- Closes the back and top of a positioner's box-shaped arm, and holds its lifting point.
- Datum: y forward from the foot's middle, z from the floor.
- Side walls: outer faces 160 mm apart, 12 mm thick, upper edges at z = 662.
- Foot bars: their rear ends lie in a plane that rises forward at 45 degrees from (−264, 622).
- Head: an upright ring, 370 mm outside, centred at y = 250, from z = 620 to 672.
- The turning table passes at z = 677, from y = 20 forward.
- Table's pointer: at zero its tip stands over x = 46 (x to the right), y = 12, with its underside at z = 697, and its line runs toward the table's axis.
- Lifting boss at y = −14: a 40 mm seat with a 50 mm shoulder that bears from below. It lifts 3.6 kN.
- A 36 mm socket must reach a spindle at the lower rear edge, in the middle, and needs 6 mm above the bars' soles.
- 120 a year.

One strip can cover heel, top and nose, which saves two welded seams across the arm. It is 8 mm S235, a steel that bends well, with two bends of 45 degrees and 10 mm inside radius. The top comes out at z = 670, 7 mm under the table.

The strip is 148 mm wide on a 160 mm arm. That leaves a 6 mm corner along each side wall for a fillet weld. The nose slopes down at 45 degrees, and its end is cut to an arc that follows the ring.

The boss goes through a 40.4 mm hole. Taken as a strip 136 mm wide, less the hole, over a 136 mm span, the plate sees 3,640 × 0.136/4 = 124 N m and about 121 MPa, without counting the boss. A notch 70 mm wide and 9 mm high at the heel lets the socket in. A line engraved under the tip of the table's pointer serves as a zero mark.

CAD program (OpenSCAD, mm):

```openscad
/*
Arm back, in the brief's datum.

The drum is the round base under the arm. Its axis is axis 1, and its frame starts at its upper edge,
with z up along that axis. Axis 2 is the turning table's, and the faceplate is the table's top.
*/

$fn = 96;
eps = 0.01;

LEAN = 45;  // axis 1, from upright toward the faceplate
TABLE_Y = 250;  // axis 2, from the foot's middle
TABLE_TOP = 710;  // the faceplate's height
CROSSING = 138;  // the axes meet this far above the faceplate
DRUM_SETBACK = 570;  // from the crossing to the drum's upper edge
TABLE_ANGLE = 56;  // the table's own x at zero, from the arm's x
EDGE_BREAK = 0.5;  // on the cut edges that a hand meets
WELD_GAP = 0.1;  // where one plate stands inside another
TICK_L = 8;
ENGRAVE_W = 0.3;
ENGRAVE_DEPTH = 0.3;
DISC_Z = 2;
DISC_T = 15;
DISC_TOP = DISC_Z + DISC_T;
RAIL_H = 30;
RAIL_TOP = DISC_TOP + RAIL_H;
ARM_W = 160;
ARM_TOP = 670;
BACK_T = 8;
BEND_R = 10;
CORNER_WELD = 6;
BACK_W = ARM_W - 2 * CORNER_WELD;  // leaves a corner on each side for the fillet
HEEL_Y = -212;  // on the drum
HEEL_NOTCH = 9;
HEEL_LIFT = 1;
NOSE_Y = 40;
NOSE_ANGLE = 45;
EYE_Y = -14;
EYE_SEAT_D = 40;
EYE_HOLE = EYE_SEAT_D + 4 * WELD_GAP;
SHOE_W = 45;
CHANNEL_W = ARM_W - 2 * SHOE_W;
HEAD_D = 370;
FACEPLATE_D = 450;
TAB_ANGLE = -135;
TAB_OUT = 17;

function slope(angle) = [cos(angle), sin(angle)];
function right_of(way) = [way.y, -way.x];
function at_height(point, way, z) = point + way * ((z - point.y) / way.y);

UP_DRUM = slope(90 - LEAN);
NOSE_WAY = slope(-NOSE_ANGLE);

// A point of the drum's frame, as the product's y and z.
function side_view(y, z) =
    [TABLE_Y, TABLE_TOP + CROSSING] + UP_DRUM * (z - DRUM_SETBACK) + right_of(UP_DRUM) * y;

// From the nose's corner to the head's ring.
function nose_length(x) =
    (TABLE_Y - sqrt(pow(HEAD_D / 2, 2) - x * x) - NOSE_Y) / NOSE_WAY.x - WELD_GAP;

// The corners of the back's outer face, in side view.
heel = side_view(HEEL_Y, RAIL_TOP + HEEL_LIFT);
shoulder = at_height(heel, UP_DRUM, ARM_TOP);
nose = [NOSE_Y, ARM_TOP];
tip = nose + NOSE_WAY * nose_length(BACK_W / 2);

// The arc that the nose's end follows.
rim_rise = nose_length(BACK_W / 2) - nose_length(0);
rim_r = (pow(BACK_W / 2, 2) + pow(rim_rise, 2)) / (2 * rim_rise);

// Extrudes a side view along x, from x on.
module side_extrude(x, w) {
    translate([x, 0, 0])
        rotate([90, 0, 90])
            linear_extrude(w)
                children();
}

// All that lies under the bent outer face, this deep below it; the legs run on past their ends.
module under_face(depth) {
    reach = 100;
    offset(r = BEND_R + BACK_T - depth)
        offset(delta = -BEND_R - BACK_T)
            polygon([heel - UP_DRUM * reach, shoulder, nose, tip + NOSE_WAY * reach]);
}

// The outer face, cut square at the heel and at the tip.
module outline() {
    intersection() {
        under_face(0);
        polygon([
            heel - right_of(UP_DRUM) * 100,
            heel + right_of(UP_DRUM) * 2 * BACK_T,
            tip + right_of(NOSE_WAY) * 2 * BACK_T,
            tip - right_of(NOSE_WAY) * 100
        ]);
    }
}

// The bent strip, with its side edges broken.
module strip() {
    flat_w = BACK_W - 2 * EDGE_BREAK;
    difference() {
        hull() {
            side_extrude(-flat_w / 2, flat_w) outline();
            side_extrude(-BACK_W / 2, BACK_W) offset(delta = -EDGE_BREAK) outline();
        }
        side_extrude(-BACK_W / 2 - 1, BACK_W + 2) under_face(BACK_T);
        for (side = [0, 1])
            mirror([side, 0, 0])
                hull() {
                    side_extrude(flat_w / 2, eps) under_face(BACK_T);
                    side_extrude(BACK_W / 2, 1) under_face(BACK_T - EDGE_BREAK);
                }
    }
}

// The nose follows the ring.
module nose_cut() {
    translate([0, nose.x, nose.y])
        rotate([-NOSE_ANGLE, 0, 0])
            translate([0, nose_length(0) + rim_r, -BACK_T - 1])
                cylinder(r = rim_r, h = BACK_T + 2, $fn = 360);
}

// A block of the heel's notch, from y on, this much larger at the sides and the top.
module notch_block(y, depth, grow = 0) {
    translate([-CHANNEL_W / 2 - grow, y, -1])
        cube([CHANNEL_W + 2 * grow, depth, HEEL_NOTCH + grow + 1]);
}

// The heel's end, with its notch, and the edge break on the outside.
module heel_cut() {
    translate([0, heel.x, heel.y])
        rotate([-LEAN, 0, 0]) {
            notch_block(-1, BACK_T + 2);
            hull() {
                notch_block(EDGE_BREAK - eps, eps);
                notch_block(-1 - eps, eps, EDGE_BREAK + 1);
            }
            side_extrude(-BACK_W / 2 - 1, BACK_W + 2)
                polygon([[-1, -1], [EDGE_BREAK + 1, -1], [-1, EDGE_BREAK + 1]]);
        }
}

// Under the tip of the table's pointer, at zero.
module arm_tick() {
    translate([0, TABLE_Y, ARM_TOP])
        rotate([0, 0, TABLE_ANGLE + TAB_ANGLE])
            translate([FACEPLATE_D / 2 + TAB_OUT - TICK_L, -ENGRAVE_W / 2, -ENGRAVE_DEPTH])
                cube([2 * TICK_L, ENGRAVE_W, ENGRAVE_DEPTH + 1]);
}

difference() {
    strip();
    nose_cut();
    heel_cut();
    translate([0, EYE_Y, ARM_TOP - BACK_T - 1])
        cylinder(d = EYE_HOLE, h = BACK_T + 2);
    arm_tick();
}
```
